The upper and lower skins of a tapered wing panel meet at the leading edge, and this piece backs their seam. The panel is 1,959.5 mm long from root to tip; its chord falls evenly from 590 to 420 mm on a section close to NACA 4415 with a flat underside. Both skins are 0.5 mm plastic, bonded on with a 0.1 mm glue line. Ribs begin 6.6 mm behind the leading edge. It must stiffen the edge against knocks in handling and hold the seam shut in rain and between -10 and +40 °C. Two panels per aircraft make 80 pieces a year.

The seam needs a light solid backing that takes glue along its whole length. Spruce does that, and a constant section can be bought as a moulding by the metre and sawn to 1,958.5 mm, which leaves a millimetre over the panel's length.

The panel tapers, so one section cannot fit everywhere. I take the tip's, at 420 mm chord, because a larger one would push the skins apart there. The strip is 5.9 mm deep, stops just short of the ribs, and is about 22 mm high at its back.

Toward the root the skins open out and stand about 2 mm off the strip's rear corners, and thickened epoxy has to fill that wedge. The wedge grows from nothing at the tip to about 17 mm² at the root, or 17 cm³ in all. The price is some 20 g of glue, against shaping every strip to a taper. Varnish on the back and the sawn ends keeps water out of the wood. The faces under the skins stay bare, because epoxy on varnish holds no better than the varnish does.

The part in CadQuery (millimetres):

```python
"""Panel nose strip.

x runs forward from the wing's leading edge (the skins' outside), y up, z along the span from the strip's middle.
The functions below call the section's x and y by their names in the wing, y and z.
"""

import cadquery as cq

SKIN = 0.5
BOND = 0.1
SEAM = 0.5  # gap between covers and panels
FOIL_ARCS = 8
JOINT_X = 920
PANEL_X0, PANEL_X1 = JOINT_X + SEAM, 2880
TIP_CHORD = 420
UNDER_SLOPE = 0.052
WING_UPPER = [(0, 0), (0, 0.055), (0.14, 0.113), (0.35, 0.113), (0.58, 0.113), (0.8, 0.062), (1, 0)]
WING_LOWER = [(0, 0), (0, 0.032), *[(s, UNDER_SLOPE * (1 - s)) for s in (0.07, 0.17, 1)]]
NOSE_STRIP = 6


def bezier(points, t):
    while len(points) > 1:
        points = [tuple(u + (v - u) * t for u, v in zip(a, b)) for a, b in zip(points, points[1:])]
    return points[0]


def grown(points, by):
    """Half a section (y, height), from its nose aft, moved outward."""
    normals = [cq.Vector(b[1] - a[1], a[0] - b[0]).normalized() for a, b in zip(points, points[1:])]
    moves = [normals[0], *((m + n) * (1 / (1 + m.dot(n))) for m, n in zip(normals, normals[1:])), cq.Vector(0, 1 / normals[-1].y)]
    return [(y + by * move.x, z + by * move.y) for (y, z), move in zip(points, moves)]


def half_foil(shape, nose, chord, grow=SKIN):
    """Half an aerofoil. grow 0 is the inside of its skin, SKIN the outside."""
    return grown([(nose - SKIN - s * (chord - SKIN), t * (chord - SKIN)) for s, t in shape], grow)


def nose_curve(shape, side):
    """Ends and middles of the arcs along the first cubic of half the section, from its nose aft."""
    run = [(y, side * z) for y, z in half_foil(shape, 0, TIP_CHORD, -BOND)[:4]]
    return [bezier(run, k / (2 * FOIL_ARCS)) for k in range(2 * FOIL_ARCS + 1)]


RIB_NOSE = -SKIN - NOSE_STRIP - BOND  # from the leading edge

length = PANEL_X1 - PANEL_X0 - 1
front, rear = 10, RIB_NOSE + BOND

upper = nose_curve(WING_UPPER, 1)
lower = nose_curve(WING_LOWER, -1)[::-1]

# The front of the aerofoil, from the nose over the top and back underneath
section = cq.Workplane("XY").moveTo(*upper[0])
for middle, end in zip(upper[1::2], upper[2::2]):
    section = section.threePointArc(middle, end)
section = section.lineTo(*lower[0])
for middle, end in zip(lower[1::2], lower[2::2]):
    section = section.threePointArc(middle, end)

# Only the strip ahead of the ribs is kept
strip = cq.Workplane("XY").box(front - rear, 200, length).translate(((front + rear) / 2, 0, 0))

result = section.close().extrude(length / 2, both=True).intersect(strip)
```
